A status light has to show in the corner of a finned metal cover, but a screw sits where its LED should be. This piece brings the light across. Heights are from the cover's outer face, sideways distances from the axis of the hole.

- Cover: 1.5 mm thick, with a 4.4 mm hole. The piece goes in from inside and must not fall through.
- Circuit board: its surface lies at −5.1 mm.
- LED: on the board, 4.7 mm to the −y side. Keep at least 1 mm free above the board there.
- Screw head: 4.7 mm across, centred at (−0.5, −0.5), top at −3.7 mm.
- The light should be seen from behind and a little from the side.
- The tool has no slides. 10,000 a year.

Light has to go up, across and up again, so the pipe has two mirror faces at 45°. Polycarbonate reflects fully beyond about 39°, so the polished faces need no coating.

A foot 2 mm wide and 1.5 mm thick starts at −3.6 mm, 1.5 mm above the board and right over the LED. The first face turns the light sideways and the second turns it up into the head. The cross-bar's underside lies at −3.0 mm and passes 0.7 mm over the screw.

The head is 4.3 mm across, with slight draft, and stands 0.4 mm proud of the cover. A dish 2.4 mm wide and 0.5 mm deep in its end spreads the light to the sides. The cross-bar reaches past the hole's edge and bears on the cover's inside, where it is glued, so the pipe can't push through. Both mirror faces lean the same way, so a two-part mould can form them without slides.

The part in build123d (millimetres):

```python
"""Light pipe. Status light, with the cover's face at z = 0; it goes in from inside."""

import math
from build123d import *

EDGE = 0.3  # radius of the head's rim, its lead-in to the hole
DRAFT_MOULD = 0.5
COVER_FLOOR = 1.5
PIPE_D, PIPE_PROUD, PIPE_DISH_D, PIPE_DISH, PIPE_PLAY = 4.4, 0.4, 2.4, 0.5, 0.1
PRISM_L, PRISM_W, PRISM_T, PRISM_FOOT = 4.7, 2, 1.5, 0.6  # two mirror faces lead the light over the board's screw
ON_BASE = (Align.CENTER, Align.CENTER, Align.MIN)


def slope(degrees):
    return math.tan(math.radians(degrees))


def lathed(points):
    """A body of revolution about z from (radius, z) points."""
    with BuildPart() as body:
        with BuildSketch(Plane.XZ):
            Polygon(*points, align=None)
        revolve(axis=Axis.Z)
    return body.part.solid()


def pipe_dish():
    return lathed([(0, PIPE_PROUD), (PIPE_DISH_D / 2, PIPE_PROUD), (PIPE_DISH_D / 2 - PIPE_DISH, PIPE_PROUD - PIPE_DISH), (0, PIPE_PROUD - PIPE_DISH)])


def prism_mirror():
    """The mirror face over the status LED, as (y, z) from its top to its foot."""
    return [(PRISM_T / 2 - PRISM_L, -COVER_FLOOR), (-PRISM_T / 2 - PRISM_L, -COVER_FLOOR - PRISM_T)]


r, half, under = (PIPE_D - PIPE_PLAY) / 2, PRISM_T / 2, -COVER_FLOOR - PRISM_T
with BuildPart() as pipe:
    with Locations((0, 0, -COVER_FLOOR)):
        Cone(r, r - (COVER_FLOOR + PIPE_PROUD) * slope(2 * DRAFT_MOULD), COVER_FLOOR + PIPE_PROUD, align=ON_BASE)
    fillet(pipe.edges().group_by(Axis.Z)[-1], EDGE)
    with BuildSketch(Plane.YZ):
        Polygon(*prism_mirror(), (-half - PRISM_L, under - PRISM_FOOT), (half - PRISM_L, under - PRISM_FOOT), (half - PRISM_L, under),
                (-half, under), (half, -COVER_FLOOR), align=None)
    extrude(amount=PRISM_W / 2, both=True)
    add(pipe_dish(), mode=Mode.SUBTRACT)

result = pipe.part
```
